- Gripping surface of the index and middle fingertips of a prosthetic hand: two in each hand, 400 a year.
- Datum: the fingertip's joint pin; x runs to the tip, z to the gripping side.
- The pad is glued on a hard fingertip. Its seat starts behind at x = 7 (z = 1), falls to z = -7.2 at x = 17, and rises to -4.6 at x = 33.
- The hard part is 14 mm wide at x = 10 and 11.4 mm at x = 30; the pad should run flush with its flanks.
- Fingertip, pad included, no longer than 42 mm from the pin.
- It presses on cups, cutlery and keys with up to 32 N about 30 mm from the pin, and must not slip when they are wet.
- Dust, splashes, skin grease.

Grip on smooth things needs a soft, thick pad, so it is chloroprene, moulded and glued on.

The pad fills everything above the seat line and closes the round end of the finger at x = 38.5. It is nearly 7 mm thick in the middle, enough to give way round an edge. Its sides continue the hard part's flanks, so there is no step that could peel.

Five half-round grooves, 0.6 mm deep and 3 mm apart, cross the gripping face from x = 22 to 34, where the fingertip presses. They give water somewhere to go and add edges against slipping along the finger.

The mould parts along the middle of the finger and opens sideways. The grooves run in that same direction and the flanks narrow away from the parting, so the pad comes out without slides or a core.

CAD program (CadQuery, mm):

```python
"""Long tip pad."""

import math
import cadquery as cq

TIP_LENGTH = 38.5
TIP = [(-11.4, 6.2, -6.4, -2.6, 4, 4), (-9.5, 6.8, -9, -0.6, 4, 5), (-5.5, 7.3, -12.1, 1.4, 3.2, 6), (0, 7.4, -12.4, 3, 2.8, 6),
       (4, 7.3, -12.4, 2.6, 2.6, 4.5), (9, 7, -12.3, 0, 2.5, 3.2), (13, 6.7, -11.9, -0.6, 2.5, 3), (19, 6.3, -10, 0.6, 2.5, 3),
       (24, 5.7, -7.7, 1.1, 2.5, 3), (27.5, 4.6, -5.9, 0.2, 2.4, 2.6), (29.3, 3.1, -4.8, -1.1, 2.2, 2.2), (30, 1.2, -3.6, -2.4, 2, 2)]
TIP_SEAM = [(6, 6), (6.2, 1), (7.2, -3.5), (9.5, -6.6), (14, -7.2), (20, -6), (26, -4.6), (33, -4.4)]


def last_below(values, value):
    """The index of the last of the rising values that is not above the value."""
    return sum(v <= value for v in values) - 1


def blend(rows, place):
    """The row at a place, on cubics through the given rows that never overshoot them."""
    k = min(max(last_below([r[0] for r in rows], place), 0), len(rows) - 2)
    step = rows[k + 1][0] - rows[k][0]
    t, row = (place - rows[k][0]) / step, []
    for i in range(len(rows[0])):
        rates = [(rows[j + 1][i] - rows[j][i]) / (rows[j + 1][0] - rows[j][0]) for j in (max(k - 1, 0), k, min(k + 1, len(rows) - 2))]
        p, q = (2 * a * b / (a + b) if a * b > 0 else 0 for a, b in zip(rates, rates[1:]))
        row.append(rows[k][i] + t * t * (3 - 2 * t) * (rows[k + 1][i] - rows[k][i]) + step * t * (1 - t) * ((1 - t) * p - t * q))
    return row


def section(rows, x):
    """Half width, bottom, top and both fullnesses at x."""
    return blend(rows, x)[1:]


def on_section(x, sizes, angle):
    half, bottom, top, below, above = sizes
    mid = (bottom + top) / 2
    dz, dy = math.cos(math.radians(angle)), math.sin(math.radians(angle))
    high, n = (top - mid, above) if dz > 0 else (mid - bottom, below)
    reach = (abs(dy / half) ** n + abs(dz / high) ** n) ** (-1 / n)
    return cq.Vector(x, reach * dy, mid + reach * dz)


def skin(rows, stations=28, points=28):
    """A smooth solid through the rows."""
    x0, x1 = rows[0][0], rows[-1][0]
    wires = []
    for k in range(stations):
        t = k / (stations - 1)
        x = x0 + (x1 - x0) * (t - math.sin(2 * math.pi * t) / 10)
        sizes = section(rows, x)
        fine = [on_section(x, sizes, 180 + a) for a in range(361)]
        run = [0]
        for a, b in zip(fine, fine[1:]):
            run.append(run[-1] + (b - a).Length)
        ring = []
        for j in range(points):
            s = run[-1] * j / points
            i = last_below(run, s)
            ring.append(on_section(x, sizes, 180 + i + (s - run[i]) / (run[i + 1] - run[i])))
        edge = cq.Edge.makeSpline(ring, periodic=True, parameters=list(range(points + 1)))
        wires.append(cq.Wire.assembleEdges([edge]))
    return cq.Solid.makeLoft(wires)


def stretched(rows):
    """Fingertips share their root, and differ in length beyond it."""
    factor = (TIP_LENGTH - 4) / (TIP[-1][0] - 4)
    return [(x if x < 4 else 4 + (x - 4) * factor, *rest) for x, *rest in rows]


tip = stretched(TIP)
seam = stretched(TIP_SEAM)

# grip grooves across the top
grooves = (
    cq.Workplane("XZ", origin=(0, 10, 0))
    .pushPoints([(place, section(tip, place)[2]) for place in range(22, 36, 3)])
    .circle(1.2 / 2)
    .extrude(20)
)

# the pad's side of the seam
tip_pad_side = (
    cq.Workplane("XZ", origin=(0, 10, 0))
    .spline(seam)
    .lineTo(70, seam[-1][1])
    .lineTo(70, 30)
    .lineTo(seam[0][0], 30)
    .close()
    .extrude(20)
)

result = cq.Workplane(obj=skin(tip)).cut(grooves).intersect(tip_pad_side)
```
